This shaft takes a stepper motor's torque, up to 1.2 N m at up to 600 rpm, to the toothed belt pulley of a linear axis, and 1,000 are needed a year. Measured from the pulley's middle, two 6201 bearings (12 mm bore, 10 mm wide) begin 12.5 mm either side; between them sit the pulley and its two flanges, 24.8 mm long together with a 15 H7 pulley bore and a 5 x 5 x 16 mm key, and a clamping coupling with an 8 mm bore grips from 31 to 41 mm on the motor's side. The belt pulls at the middle with up to 468 N.

Steps on one axis mean turning, with the journals ground afterwards. Stainless 303 cuts freely and needs no plating, which would upset the fits.

The pulley seat is 14.98 mm, so the pulley slides on over its key, and 25 mm long. Its ends are the shoulders that stop the bearings; the pulley stack is 0.2 mm shorter, so it can't hold them off. The journals are 12.005 mm for a light press fit. An undercut 1 mm wide and 11.6 mm across at each shoulder lets the wheel run out and the bearing seat squarely.

The stub is 8 mm across and reaches 41 mm, filling the coupling's grip.

Bending peaks at the key seat, where a 12 mm core alone would see 234 × 17.5 / 170 = 24 MPa. Torsion in the stub is 1,200 / 100 = 12 MPa. Both are low for this steel. The key seat is 3 mm deep with round ends.

The model, in OpenSCAD:

```openscad
// Drive shaft.

$fn = 96;

LEAD_IN = 0.5;
BREAK = 0.3;
PULLEY_W = 21;
PULLEY_BORE = 15; // H7
FLANGE_HUB_T = 1.9;
BEARING_BORE = 12;
STACK_PLAY = 0.2; // pulley and flanges are so much shorter than their seat, so that the bearings stop on its shoulders
BEARING_Y = (PULLEY_W + STACK_PLAY) / 2 + FLANGE_HUB_T;
SHAFT_D = BEARING_BORE;
SHAFT_L = 46;
JOURNAL_D = SHAFT_D + 0.005; // k5: a light press in the bearings
PULLEY_SEAT_D = PULLEY_BORE - 0.02; // the pulley slides on over its key, with retaining compound
UNDERCUT_D = 11.6; // at both shoulders
UNDERCUT_W = 1;
STUB_D = 8;
STUB_L = 18;
KEY_W = 5;
KEY_L = 16;
KEY_SEAT_DEPTH = 3;

module shaft_profile() {
    journal_r = JOURNAL_D / 2;
    undercut_r = UNDERCUT_D / 2;
    seat_r = PULLEY_SEAT_D / 2;
    stub_r = STUB_D / 2;
    end = SHAFT_L / 2;
    undercut_end = BEARING_Y + UNDERCUT_W;

    polygon([
        [0, -end],
        [journal_r - LEAD_IN, -end],
        [journal_r, -end + LEAD_IN],
        [journal_r, -undercut_end],
        [undercut_r, -undercut_end],
        [undercut_r, -BEARING_Y],
        // Pulley seat; its shoulders stop the bearings
        [seat_r - BREAK, -BEARING_Y],
        [seat_r, -BEARING_Y + BREAK],
        [seat_r, BEARING_Y - BREAK],
        [seat_r - BREAK, BEARING_Y],
        [undercut_r, BEARING_Y],
        [undercut_r, undercut_end],
        [journal_r, undercut_end],
        [journal_r, end - LEAD_IN],
        [journal_r - LEAD_IN, end],
        // Stub
        [stub_r, end],
        [stub_r, end + STUB_L - LEAD_IN],
        [stub_r - LEAD_IN, end + STUB_L],
        [0, end + STUB_L]
    ]);
}

module key_seat() {
    translate([PULLEY_BORE / 2 - KEY_SEAT_DEPTH, 0, 0])
        rotate([90, 0, 90])
            linear_extrude(KEY_W)
                hull()
                    for (s = [-1, 1])
                        translate([0, s * (KEY_L - KEY_W) / 2])
                            circle(d = KEY_W);
}

difference() {
    rotate_extrude() shaft_profile();
    key_seat();
}
```
